Six of these hold three food trays between two pillars, one at each side of a tray: 7,200 a year. Take the pillar's metal face as x = 0, with the tray towards −x. The tray's underside is z = 0, and y = 0 is the middle.

The face belongs to a 40 wide aluminium profile. It offers M5 threads at y ±10, z 22, and two 4 mm dowels at y 0, z 12 and 40, standing out 4. A plastic lining is fitted afterwards, between x −14.5 and −17.5. It has a slot 109 wide and 8 high, centred at z −1.5, and must not be touched.

The tray has M4 threads at x −40, y ±36, for thumb screws from below. Its lugs leave 106.4 between them.

Load per bracket: 125 N down, at its inner end at worst, and 13 Nm tilting the tray end to end. Plates must stay level. Spills and daily wiping.

Level plates under a 13 Nm tilt decide how it is located. Screws in clearance holes could slip, so the leg sits on both dowels. The lower hole is round, 4.2 mm; the upper is a short upright slot of the same width. With 0.2 mm of play over 28 mm, the bracket can lean 0.4° at most.

It is a plain angle of 3 mm steel, laser cut, bent once and powder coated against spills. Both dowel holes must be plugged for the coating: at 0.06 to 0.1 mm a face, it would take 0.12 to 0.2 mm of their 0.2 mm play, and the leg might not go on. The arm reaches 76 mm. At its tip, 125 N gives 9.5 Nm at the bend. If only the 40 mm over the profile worked, that would be 9,500 / 60 = 158 MPa against 235 MPa. The tilt comes on top, to be tested.

The arm is 105.8 mm wide. That leaves 0.3 mm to each lug and 1.6 mm to each end of the lining's slot. The leg narrows towards its top at z 47. The thumb screws pass through 5.5 mm holes.

The model, in FreeCAD:

```python
"""Tray bracket. Its leg lies on the upright, behind the liner, on two dowels; z = 0 carries the tray."""

import FreeCAD as App
import Part
from FreeCAD import Vector

SIDES = (1, -1)
CLEAR = {3: 3.4, 4: 4.5, 5: 5.5, 6: 6.6}  # ISO 273 clearance holes

TRAY_RIB_PITCH = (22.5, 18)
TRAY_SCREW = (7 * TRAY_RIB_PITCH[0], 2 * TRAY_RIB_PITCH[1])
TRAY_BRACKET_T, BRACKET_L, BRACKET_REACH, BRACKET_RISE, BRACKET_SCREW_RISE = 3, 105.8, 76, 47, 22
DOWEL_D = 4
DOWEL_PLAY = 0.2
DOWEL_RISES = (12, 40)
PROFILE = (20, 40)
UPRIGHT_X = 207.5
SLOT_PITCH = 20
UPRIGHT_FACE_X = UPRIGHT_X - PROFILE[0] / 2


def near(a, b):
    return abs(a - b) < 1e-4


def folded(t):
    """The bent strip: inside radii are one thickness."""
    points = [(-BRACKET_REACH, -t), (0, -t), (0, BRACKET_RISE), (-t, BRACKET_RISE), (-t, 0), (-BRACKET_REACH, 0)]
    section = Part.makePolygon([Vector(x, -BRACKET_L / 2, z) for x, z in points + points[:1]])
    strip = Part.Face(section).extrude(Vector(0, BRACKET_L, 0))
    for corner, radius in ((Vector(0, 0, -t), 2 * t), (Vector(-t, 0, 0), t)):
        strip = strip.makeFillet(radius, [e for e in strip.Edges if e.CenterOfMass.isEqual(corner, 1e-4)])
    return strip


def slot(width, play, y, z):
    """Slotted hole through the leg that gives so much play each way."""
    r = width / 2
    a, b = Vector(0, y + r, z + play), Vector(0, y - r, z + play)
    c, d = Vector(0, y - r, z - play), Vector(0, y + r, z - play)
    wire = Part.Wire([
        Part.Arc(a, Vector(0, y, z + play + r), b).toShape(),
        Part.LineSegment(b, c).toShape(),
        Part.Arc(c, Vector(0, y, z - play - r), d).toShape(),
        Part.LineSegment(d, a).toShape(),
    ])
    hole = Part.Face(wire).extrude(Vector(-TRAY_BRACKET_T - 2, 0, 0))
    return hole.translated(Vector(1, 0, 0))


half = [(BRACKET_L / 2, -TRAY_BRACKET_T), (BRACKET_L / 2, 14), (SLOT_PITCH / 2, BRACKET_RISE)]
outline = half + [(-y, z) for y, z in half[::-1]]
blank = Part.Face(Part.makePolygon([Vector(0, y, z) for y, z in outline + outline[:1]]))
bracket = folded(TRAY_BRACKET_T).common(blank.extrude(Vector(-BRACKET_REACH, 0, 0))).removeSplitter()

corners = []
for e in bracket.Edges:
    c = e.CenterOfMass
    tray_corner = near(c.x, -BRACKET_REACH) and near(abs(c.y), BRACKET_L / 2)
    leg_corner = near(c.z, BRACKET_RISE) and near(abs(c.y), SLOT_PITCH / 2)
    if tray_corner or leg_corner:
        corners.append(e)
bracket = bracket.makeFillet(6, corners)

holes = [slot(DOWEL_D + DOWEL_PLAY, 0.5, 0, DOWEL_RISES[1])]
leg_holes = [(CLEAR[5], s * SLOT_PITCH / 2, BRACKET_SCREW_RISE) for s in SIDES]
leg_holes.append((DOWEL_D + DOWEL_PLAY, 0, DOWEL_RISES[0]))
for d, y, z in leg_holes:
    holes.append(Part.makeCylinder(d / 2, TRAY_BRACKET_T + 2, Vector(1, y, z), Vector(-1, 0, 0)))
for s in SIDES:
    base = Vector(TRAY_SCREW[0] - UPRIGHT_FACE_X, s * TRAY_SCREW[1], -TRAY_BRACKET_T - 1)
    holes.append(Part.makeCylinder(CLEAR[5] / 2, TRAY_BRACKET_T + 2, base))

result = bracket.cut(holes)
Part.show(result)
```
